Two sprung wheel arms of a tall household robot must rise and fall together, so that the body doesn't lean on a cross slope. This part ties them. Each arm, moulded in glass-filled nylon, offers a square socket of 5.94 mm, 14 mm deep with a flared mouth. The sockets face each other on one axis, with mouths 150 mm apart and floors 178 mm apart. In driving, one wheel carries at worst the load of both, which puts 31 N at a 64 mm lever into the tie. At full droop the arms turn by 13°, and floor ribs then come within 4.1 mm of the axis. The place is dry but dusty. Yearly need: 30,000.

The torque is 31 N x 64 mm = 2.0 N·m. A 6 mm square bar twists 1.2° over the free 150 mm, at 44 MPa, so the arms stay practically level with each other and C45 steel is far from yielding. A 7 mm square, turned by 13°, would reach 4.2 mm from its axis and touch the ribs.

The square section carries torque into the sockets with no key, pin or machining. Bright key steel comes in this size, so the part is only sawn to 177.6 mm, which leaves 0.2 mm at each socket floor. The sockets are 0.06 mm tight and hold it by the press fit. Tumbling breaks the sawn edges so that they don't shave the nylon on the way in, and 5 µm of zinc keeps off rust.

The model, in build123d:

```python
"""Torsion bar. Ties the two arms, so that they rise and fall together and the wheels' whole track holds the body against rolling: 0.3 degrees on a cross slope of 10."""

from build123d import *

DRAFT = 0.6
MODULE_X = 89
BAR = 6
BAR_L = 2 * MODULE_X - 0.4


def block(length, width, root, tip, radius=0.0, draft=DRAFT):
    """A drafted block or pocket, length x width at its root."""
    with BuildPart() as body:
        with BuildSketch(Plane.XY.offset(root)):
            RectangleRounded(length, width, radius) if radius else Rectangle(length, width)
        extrude(amount=tip - root, taper=draft) if tip > root else extrude(amount=root - tip, dir=(0, 0, -1), taper=draft)
    return body.part


with BuildPart() as bar:
    add(block(BAR, BAR, -BAR_L / 2, BAR_L / 2, draft=0))

result = bar.part
```
